The first gear of a servo drive goes on the motor's shaft. Measure from the motor's front face. The shaft is 1.2 mm, ends at 3.05 mm, and has four knurl ridges, 1.28 across, near its end. The motor's bearing boss ends at 0.9 mm, and there is a roof at 3.35 mm.

It drives a nylon wheel of 51 teeth, module 0.3, 20° pressure angle, profile shift -0.4, at 9.0 mm centres; that wheel's teeth lie from 1.2 to 2.2 mm. The reduction wanted is 5.67:1. After it is fitted, the motor enters through a 4.84 mm hole, pinion first.

Torque is 3.9 mN m at stall, speed up to 20,500 rpm, both ways. 200,000 a year.

A ratio of 5.67 from 51 teeth means 9 teeth. So few teeth at 20° would be badly undercut, so I shift the profile by +0.4, which thickens the roots and matches the wheel's -0.4. The tip is 3.5 mm across and passes the 4.84 mm hole.

Between the 2.2 mm root circle and the bore only 0.5 mm of wall remains. Free-cutting brass lets the knurl cut in without splitting that wall. The bore is 1.191 mm, a 3/64 inch drill: slightly tight on the plain shaft, with the ridges biting 0.045 a side.

The blank is turned and drilled from rod in one holding, so that bore and outside run true, and then hobbed. It is 2 mm long, twice the wheel's face, to give the press fit length. A 0.15 chamfer breaks the teeth at the free end.

CAD program (FreeCAD, mm):

```python
"""Pinion. z = 0 is its end toward the motor, 1.05 mm from the motor's front face; the free end is at z = 2."""

import FreeCAD as App
import Part
from FreeCAD import Vector
from math import acos, cos, pi, radians, sin, tan

PINION_MODULE = 0.3
PINION_TEETH = 9
PRESSURE_ANGLE = 20
ADDENDUM = 1.0
SHIFT = 0.4
ROOT_CLEARANCE = 0.2  # modules
PINION_H = 2.0
PINION_BORE_D = 1.191
PINION_CHAMFER = 0.15


def involute(angle):
    return tan(angle) - angle


def gear_outline(module, teeth, shift, thinning, phase):
    """An involute spur gear with one tooth centred on the angle phase. Each root is one full radius, tangent to both flanks."""
    angle, pitch_r, step = radians(PRESSURE_ANGLE), module * teeth / 2, 2 * pi / teeth
    base_r, tip_r = pitch_r * cos(angle), pitch_r + module * (shift + ADDENDUM)
    root_r = pitch_r + module * (shift - ADDENDUM - ROOT_CLEARANCE)

    def roll(r):
        return acos(min(base_r / r, 1))

    def half(r):
        return (pi / 2 + 2 * shift * tan(angle) - thinning / module) / teeth + involute(angle) - involute(roll(r))

    def at(r, a):
        return Vector(r * cos(a), r * sin(a), 0)

    foot_r = pitch_r  # where flank and root radius meet
    for _ in range(12):
        gap = step / 2 - half(foot_r)
        foot_r += root_r - foot_r * (cos(roll(foot_r)) - sin(gap)) / cos(roll(foot_r) + gap)
    start_r = max(base_r, foot_r)
    radii = [start_r + (tip_r - start_r) * f for f in (0, 0.1, 0.35, 0.65, 1)]

    def flank(mid, side):
        """The edges of one flank, from root to tip."""
        edges = []
        if foot_r < base_r:
            edges.append(Part.LineSegment(at(foot_r, mid + side * half(base_r)), at(base_r, mid + side * half(base_r))).toShape())
        curve = Part.BSplineCurve()
        curve.interpolate([at(r, mid + side * half(r)) for r in radii])
        edges.append(curve.toShape())
        return edges

    outline = []
    for k in range(teeth):
        mid = radians(phase) + k * step
        outline += flank(mid, -1)
        outline.append(Part.Arc(at(tip_r, mid - half(tip_r)), at(tip_r, mid), at(tip_r, mid + half(tip_r))).toShape())
        outline += reversed(flank(mid, 1))
        outline.append(Part.Arc(at(foot_r, mid + half(start_r)), at(root_r, mid + step / 2), at(foot_r, mid + step - half(start_r))).toShape())
    return Part.Face(Part.Wire(outline))


def pinion_outline(facing):
    """The small gear of a mesh, with a gap toward its wheel."""
    return gear_outline(PINION_MODULE, PINION_TEETH, SHIFT, 0, facing + 180 / PINION_TEETH)


tip_r = PINION_MODULE * (PINION_TEETH / 2 + ADDENDUM + SHIFT)
pinion = pinion_outline(180).extrude(Vector(0, 0, PINION_H))

# 45 degree chamfer on the free end of the teeth; the cone's seam lies in the gap at 180 degrees
top_r = tip_r - PINION_CHAMFER
cone = Part.makeCone(top_r + PINION_H, top_r, PINION_H)
pinion = pinion.common(cone.rotated(Vector(0, 0, 0), Vector(0, 0, 1), 180))

pinion = pinion.cut(Part.makeCylinder(PINION_BORE_D / 2, PINION_H))

result = pinion.removeSplitter()
Part.show(result)
```
